- Joins a motor's clear shroud to its frame, and gives the removable rear cover a face to stop on.
- Lengths run rearward from the shroud's rear end.
- Shroud: clear PVC tube, 165 mm outside and 159 mm bore, about 0.36 kg, fixed to this piece for good.
- Frame: a carrier ring 156 mm across, with a ledge 158.4 mm across whose rear face is at 0 mm. A rubber cord round the carrier, its underside at 8.45 mm, should press this piece onto the ledge.
- With the cord off, the piece and shroud must slide off rearward over a 156 mm plate.
- Cover: a tube of the shroud's section, stopping at 9 mm. Pushing it on takes about 120 N, an estimate.
- Everything must stay within 100 mm of the motor's axis.
- The outside is wiped with water and dilute alcohol.
- Yearly need: 300.

The shroud has to be held without screws and still come off over the rear plate. So the collar is a plain ring, trapped between the carrier's ledge and the rubber cord.

It is PVC, like the shroud, so solvent cement joins the two, and it stands the wiping. At 300 a year it is turned from thick-walled tube.

- A recess 165.4 mm wide and 6.5 mm deep takes the shroud's end, with 0.2 mm all round for cement.
- The 156.6 mm bore passes the plate with 0.3 mm to spare. It overlaps the ledge by 0.9 mm, about 445 mm² in all, so the 120 N push presses with 0.27 MPa.
- Behind the shroud's end the ring is 9 mm long. Its rear face then stands about 0.5 mm above the cord's free underside, and the cord pushes it down onto the ledge.
- The outside is 175 mm, which leaves 4.8 mm of wall round the cemented joint.

The model, in CadQuery:

```python
"""Collar. Z runs rearward from its front face, which lies at -6.5 mm in the brief's lengths.

With the shroud it slides off over the plate, once the cover, the rubber cord and an air cylinder that overhangs the plate are off.
"""

import cadquery as cq

EDGE = 0.5  # usual chamfer
PLATE_D = 156
COLLAR_RECESS = 6.5
COLLAR_D, COLLAR_H = 175, 15.5
TUBE_D = 165
CEMENT_GAP = 0.4

collar = (
    cq.Workplane("XY")
    .circle(COLLAR_D / 2)
    .extrude(COLLAR_H)
    .faces("<Z or >Z")
    .edges()
    .chamfer(EDGE)
    .cut(cq.Workplane("XY").circle(PLATE_D / 2 + 0.3).extrude(COLLAR_H))
    .cut(cq.Workplane("XY").circle((TUBE_D + CEMENT_GAP) / 2).extrude(COLLAR_RECESS))
)

result = collar
```
